This part anchors the clamp and hinge of a swing-top jar to its glass neck. Positions are from the jar's axis and the underside of the neck's bead; "side" means each side of the centre plane.

- Groove under the bead: 94.6 ±0.6 mm across, 2.7 mm high, between 100 mm lips. The part must pass the bead to get in.
- Front: carries a lever's two inturned 2.4 mm pins, axis 57.5 mm out and 2.0 mm down. Pin tips are 5.5 mm and the lever's legs 10.6 mm to the side.
- Front stop: two 2.4 mm loop legs, 15 mm to the side, must land 50.1 mm out, 1.2 mm down.
- Rear: hinge axis 57 mm out, 1.2 mm down, for two lid eyes of 2.8 mm bore, 6.6 to 11.6 mm to the side.
- A separate oval tie, 26.8 x 2.8 mm inside, closes the part 51.4 mm behind the axis.
- Upward pull: 110 N at the front, 180 N briefly at each closing; 107 N at the rear. It should yield elastically.
- Splashes of brine, washing at 80 °C. 300,000 a year.

The part has to open over a 100 mm bead, then spring at every closing, so it is one length of 2.4 mm stainless spring wire, 1.4310 NS, formed from coil. That diameter leaves 0.3 mm of height in the groove. The ring is 95 mm inside, 0.2 mm clear a side on a nominal neck; on the largest necks its open legs give.

At the front each side leaves the ring along a straight shoulder, whose face at 50.1 mm stops the loop's legs. It then bends round the lever's pin with a 2.8 mm bore, and a cross bar joins the two eyes.

At the rear the legs run out 12.2 mm each side of centre, where the tie holds them, and splay beyond it so that the tie stays on. Their ends turn inward as the hinge pins and stop 5.5 mm from centre, 1.1 mm past the lid's eyes. The cut ends are chamfered to enter those eyes.

These are the wire's places with the jar shut. Made to that shape it would be slack there, and the clamp would fall well short of its 110 N. So the model shows the free wire, as it is to be bent: on each side the upward bend between shoulder and eye is 20° less, which leaves that leg all but straight and puts the eyes about 1.6 mm lower, and the hoop is bent 3° less, so that the legs stand 2.3 mm further out at the tie and press outward in it.

The model, in FreeCAD:

```python
"""Neck wire, free, as it is to be bent. The points below are where it sits with the jar shut. Heights are from the jar's foot: the bead's underside is at z = 172. The front is toward -y."""

import FreeCAD as App
import Part
from FreeCAD import Vector
from math import acos, atan2, cos, hypot, sin, sqrt, tan, tau

NECK_R = 47.5
NECK_WIRE_Z = 170.8
WIRE = 2.4
BEND_R = 2.6
ROOT_R = 4
END_BREAK = 0.3
PULL = Vector(0, 0, BEND_R - WIRE)  # a loaded pin lies this far off the centre of its eye
PIVOT = Vector(0, -57.5, 170)
REST = Vector(17, -48.9, NECK_WIRE_Z)  # the ring's shoulders stop the loop's legs, and so keep the shut lever off the glass
NECK_KINK = Vector(8.8, -52.7, NECK_WIRE_Z)
CROSS_BAR = Vector(8.5, -53, 167.5)
HINGE = Vector(0, 57, NECK_WIRE_Z)
HINGE_X, HINGE_PIN_X = 13.2, 5.5
WAIST_X = 12.2
LINK_Y = 51.4
KINK_FREE, HOOP_FREE = 20, 3  # preload: on each side the free wire is bent so many degrees less, before the eye and round the hoop


def on_ring(angle):
    """Gives the point of the neck ring's centre line at an angle from +x."""
    r = NECK_R + WIRE / 2
    return Vector(r * cos(angle), r * sin(angle), NECK_WIRE_Z)


def turn_out(x):
    """Gives the two ends and the middle of the bend by which the ring turns outward at the rear."""
    y = sqrt((NECK_R + WIRE / 2 + ROOT_R) ** 2 - (x + ROOT_R) ** 2)
    angle = atan2(y, x + ROOT_R)
    middle = Vector(x + ROOT_R * (1 - cos(angle / 2)), y - ROOT_R * sin(angle / 2), NECK_WIRE_Z)
    return on_ring(angle), Vector(x, y, NECK_WIRE_Z), middle


def eye(before, centre, after, way):
    """Gives the points and end tangents of an eye round a pin along x, between the legs from two points (way 1 winds from +y to +z)."""
    def touch(point, side):
        leg = point - centre
        return atan2(leg.z, leg.y) + side * acos(BEND_R / hypot(leg.y, leg.z))

    start = touch(before, way)
    turn = way * (way * (touch(after, -way) - start) % tau)
    points = []
    for k in range(13):
        angle = start + turn * k / 12
        x = before.x + (after.x - before.x) * k / 12
        points.append(centre + Vector(x, BEND_R * cos(angle), BEND_R * sin(angle)))
    return points, [(points[0] - before).normalize(), (after - points[-1]).normalize()]


def spline(points, tangents):
    """Draws a smooth cubic through evenly spaced points, with unit tangents at its ends."""
    step = points[0].distanceToPoint(points[1])
    knots = [step * k for k in range(len(points))]
    first, last = points[0] + tangents[0] * (step / 3), points[-1] - tangents[1] * (step / 3)
    poles = [points[0], first, *points[1:-1], last, points[-1]]
    curve = Part.BSplineCurve()
    curve.buildFromPolesMultsKnots(poles, [4] + [1] * (len(points) - 2) + [4], knots, False, 3)
    # Each pass moves the inner poles by what the curve still misses its points
    for _ in range(60):
        for k in range(1, len(points) - 1):
            curve.setPole(k + 2, curve.getPole(k + 2) + points[k] - curve.value(knots[k]))
    return curve.toShape()


def rounded(*points):
    """Draws a polyline with its corners rounded to BEND_R."""
    edges, last = [], points[0]
    for before, corner, after in zip(points, points[1:], points[2:]):
        u, v = (before - corner).normalize(), (after - corner).normalize()
        half = u.getAngle(v) / 2
        setback = BEND_R / tan(half)
        first, middle = corner + u * setback, corner + (u + v).normalize() * (BEND_R / sin(half) - BEND_R)
        edges.append(Part.LineSegment(last, first).toShape())
        last = corner + v * setback
        edges.append(Part.Arc(first, middle, last).toShape())
    return edges + [Part.LineSegment(last, points[-1]).toShape()]


def unloaded(point):
    """Gives where a point of the eyes lies in the free wire, swung down about the kink."""
    swing, leg = KINK_FREE * tau / 360, point - NECK_KINK
    return NECK_KINK + Vector(leg.x, leg.y * cos(swing) - leg.z * sin(swing), leg.y * sin(swing) + leg.z * cos(swing))


def neck_wire_path():
    start = on_ring(atan2(REST.y, REST.x) + acos((NECK_R + WIRE / 2) / hypot(REST.x, REST.y)))
    waist = Vector(WAIST_X, LINK_Y + 0.3, NECK_WIRE_Z)  # the legs splay behind the link and keep it on
    end, rear, bend = turn_out(WAIST_X)
    # The free hoop is as long, but turns less, so its radius grows; the rear leg goes with its end
    last, opening = atan2(end.y, end.x), HOOP_FREE * tau / 360
    span = last - atan2(start.y, start.x)
    free_end, middle = [start + (on_ring(angle) - start) * (span / (span - opening)) for angle in (last - opening, 0)]
    turn = App.Rotation(Vector(0, 0, 1), -HOOP_FREE)
    leg = [HINGE + Vector(HINGE_PIN_X, 0, 0), HINGE + Vector(HINGE_X, 0, 0), waist, rear, bend]
    *leg, bend = [free_end + turn.multVec(point - end) for point in leg]
    # Free, the kink before the eye is all but gone, so the wire runs straight from the shoulder to the eye
    shoulder, bar = Vector(NECK_KINK.x, REST.y, REST.z), unloaded(CROSS_BAR)
    loop, tangents = eye(shoulder, unloaded(PIVOT - PULL), bar, 1)
    half = [
        *rounded(*leg),
        Part.Arc(leg[-1], bend, free_end).toShape(),
        Part.Arc(free_end, middle, start).toShape(),
        *rounded(start, REST, shoulder, loop[0]),
        spline(loop, tangents),
        *rounded(loop[-1], bar, Vector(0, bar.y, bar.z)),
    ]
    return Part.Wire(half + [edge.mirror(Vector(0, 0, 0), Vector(1, 0, 0)) for edge in reversed(half)])


path = neck_wire_path()

pin = path.Edges[0]
section = Part.Circle(pin.valueAt(pin.FirstParameter), pin.tangentAt(pin.FirstParameter), WIRE / 2)
wire = path.makePipeShell([Part.Wire([section.toShape()])], True, False)
ends = [edge for face in wire.Faces if isinstance(face.Surface, Part.Plane) for edge in face.Edges]
result = wire.makeChamfer(END_BREAK, ends)
Part.show(result)
```
